A drone's ailerons and elevators are plastic and change length with temperature more than the wing behind them. One hinge locates each surface; the other three must let it slide. Design the fixed half of such a sliding hinge. There are 12 on each aircraft, so 1,800 a year.

Datum is the hinge pin's axis. The pin is 2 mm thick and 8 long, and must stay fast in your part. On it turns and slides the moving half, a tongue 2 wide with a 2.6 mm radius, ±25° and up to 1.13 mm either way.

Your part is held in a round hole of 4.7. The hole begins 8.2 ahead of the axis and ends 17.3 ahead. The surface's nose has a slot round the hinge, 11.6 wide, which moves with the surface. A hinge carries up to 10 N square to the arm.

Travel decides the widths. I allow 1.5 each way for the 1.13 needed, so the 2 mm tongue gets a gap of 5. Two cheeks of 1.5 make the fork 8 wide, the length of the pin. When the surface's slot has moved its 1.5, it still clears the fork by 0.3.

The cheeks are rounded to 2.6 about the pin. The gap is cut 3.0 deep ahead of the axis, so the tongue's round end turns free by 0.4.

A 4.5 mm round arm runs forward to 17 and is glued in its hole. At 10 N, 8.2 from the pin, it bends at about 9 MPa, which PA12 bears well.

The fork is sintered. So small a part fills gaps between bigger ones in the powder, and needs no mould. Sintered holes come out rough, so the pin's hole is drilled to 2.05 in a jig, and the pin is bonded there.

The part in OpenSCAD (millimetres):

```openscad
// Sliding fork. The fixed arm of a sliding hinge; the pin is bonded in its cheeks.

$fn = 96;

POINT_D = 4.5;
POINT_ARM = 17;
// a sliding hinge's travel each way, its radius, the tongue's width and the pin
SLIDE = 1.5;
KNUCKLE = 2.6;
TONGUE = 2;
HINGE_PIN = [2, 8];  // diameter, length
PIN_PLAY = 0.05;
eps = 0.01;

half = HINGE_PIN[1] / 2;

// A round bar along z with chamfered ends; here it is the fork's arm.
module make_pin(d, z) {
    edge = d / 10;
    rotate_extrude()
        polygon([
            [0, z[0]],
            [d / 2 - edge, z[0]],
            [d / 2, z[0] + edge],
            [d / 2, z[1] - edge],
            [d / 2 - edge, z[1]],
            [0, z[1]]
        ]);
}

// The knuckle's outline, across the hinge.
module knuckle_profile() {
    circle(r = KNUCKLE);
    translate([-(2 * KNUCKLE + 0.5), -KNUCKLE])
        square([2 * KNUCKLE + 0.5, 2 * KNUCKLE]);
}

difference() {
    union() {
        rotate([90, 0, 0])
            make_pin(POINT_D, [KNUCKLE, POINT_ARM]);
        rotate([90, 0, 90])
            linear_extrude(height = 2 * half, center = true)
                knuckle_profile();
    }

    // Slot for the tongue and its travel
    cube([TONGUE + 2 * SLIDE, 2 * (KNUCKLE + 0.4), 2 * KNUCKLE + 1], center = true);

    // Pin hole through both cheeks
    rotate([0, 90, 0])
        cylinder(d = HINGE_PIN[0] + PIN_PLAY, h = 2 * half + 2 * eps, center = true);
}
```
